At the tail of a test rover one upright post carries a camera head on top and a soil probe's slide on its back. Twenty a year.

Heights are from the deck's top. A foot on the deck holds the post from the front and sides up to 53. The neck of the camera head grips it from 124 to the post's top, which should be at 190. Both are printed to fit whatever section you choose, up to 25 deep and 45 wide. You may run down behind the deck's edge, to −20.

The slide's flat plate, 54 wide, lies on the post's back. It is held at heights 12 and 144 by M5 screws 10 to each side of the middle. The probe pushes the slide upward with 30 N, or 95 N if its motor stalls, 63 behind the post's middle. The slide must not creep up the post, and technicians should be able to move fittings without drilling.

Fittings that can be moved without drilling point to slotted profile. A 20 × 40 section, with the broad side facing back, offers two slots exactly 20 apart for the slide's M5 screws, and further slots for foot and neck.

Strength is no issue: a stalled motor gives 95 × 63 = 6 N·m. Even if the slots left only a third of a solid bar's section, that would be about 7 MPa in 6063 aluminium.

The slots run upward, though, the same way as the push, so nuts alone could slip. Two 4 mm holes go right through the post at the heights of the slide's screws. Pins pressed into them carry the push and set the slide's place.

The length is 208, from −18 to 190. Sawing and two drilled holes are all the cutting; black anodising keeps the surface hard against dust.

The part in build123d (millimetres):

```python
"""Mast. It stands on z = 0, which is 18 below the deck's top; x runs across the rover.
MAST_LOW, MAST_TOP and SLIDE_SCREW_ZS are heights from the floor, which lies 200 below the deck's top."""

from build123d import *

SIDES = (1, -1)  # left, right
PROFILE = 20
SLOT_W, SLOT_MOUTH, SLOT_LIP, SLOT_ROOM, SLOT_KNEE, SLOT_DEPTH, CORE_HOLE = 6.2, 8, 1.6, 11, 3.4, 6.1, 4.2
MAST_LOW = 182
MAST_TOP = 390
MAST_PIN = (4, 30)
SLIDE_SCREW_ZS = (344, 212)


def level(z):
    return Plane.XY.offset(z)


def flank(y):
    """The plane of (x, z) at that y; it looks toward -y."""
    return Plane.XZ.offset(-y)


def outline(*points):
    """A face through corners (x, y) or (x, y, radius)."""
    with BuildSketch() as shape:
        Polygon(*[p[:2] for p in points], align=None)
        for p in points:
            if len(p) > 2:
                fillet(shape.vertices().sort_by_distance((*p[:2], 0))[0], p[2])
    face = shape.face()
    return face if face.normal_at().Z > 0 else -face


def rounds(plane, points, diameter, depth, mode=Mode.ADD):
    """Round bosses that stand on a plane."""
    with BuildSketch(plane) as circles:
        with Locations(*points):
            Circle(diameter / 2)
    extrude(circles.sketch, depth, mode=mode)


def holes(plane, points, diameter, depth):
    """Flat-bottomed holes that go down from a plane."""
    rounds(plane, points, diameter, -depth, Mode.SUBTRACT)


def profile_corners():
    """Outside and middle void of the slotted profile, 40 along x and 20 along y."""
    half = PROFILE / 2
    floor = SLOT_ROOM / 2 - (SLOT_DEPTH - SLOT_KNEE)
    wall = [(SLOT_MOUTH / 2, 0), (SLOT_W / 2, (SLOT_MOUTH - SLOT_W) / 2), (SLOT_W / 2, SLOT_LIP), (SLOT_ROOM / 2, SLOT_LIP), (SLOT_ROOM / 2, SLOT_KNEE), (floor, SLOT_DEPTH)]
    slot = wall + [(-a, b) for a, b in reversed(wall)]
    side = [(PROFILE, -half + 1), *[(PROFILE - b, -a) for a, b in slot], (PROFILE, half - 1), (PROFILE - 1, half)]
    side += [(x + a, half - b) for x in (half, -half) for a, b in slot] + [(1 - PROFILE, half)]
    void = [(SLOT_DEPTH, floor), (SLOT_LIP + 1.2, SLOT_DEPTH), (SLOT_LIP + 1.2, half - 1.8)]
    void = void + [(-x, y) for x, y in reversed(void)]
    return side + [(-x, -y) for x, y in side], void + [(-x, -y) for x, y in void]


def profile(length):
    outside, void = profile_corners()
    extrude(outline(*outside), length)
    extrude(outline(*void), length, mode=Mode.SUBTRACT)
    holes(level(length), [(side * PROFILE / 2, 0) for side in SIDES], CORE_HOLE, length)


with BuildPart() as mast:
    profile(MAST_TOP - MAST_LOW)
    holes(flank(-PROFILE / 2), [(0, z - MAST_LOW) for z in SLIDE_SCREW_ZS], MAST_PIN[0], PROFILE)

result = mast.part
```
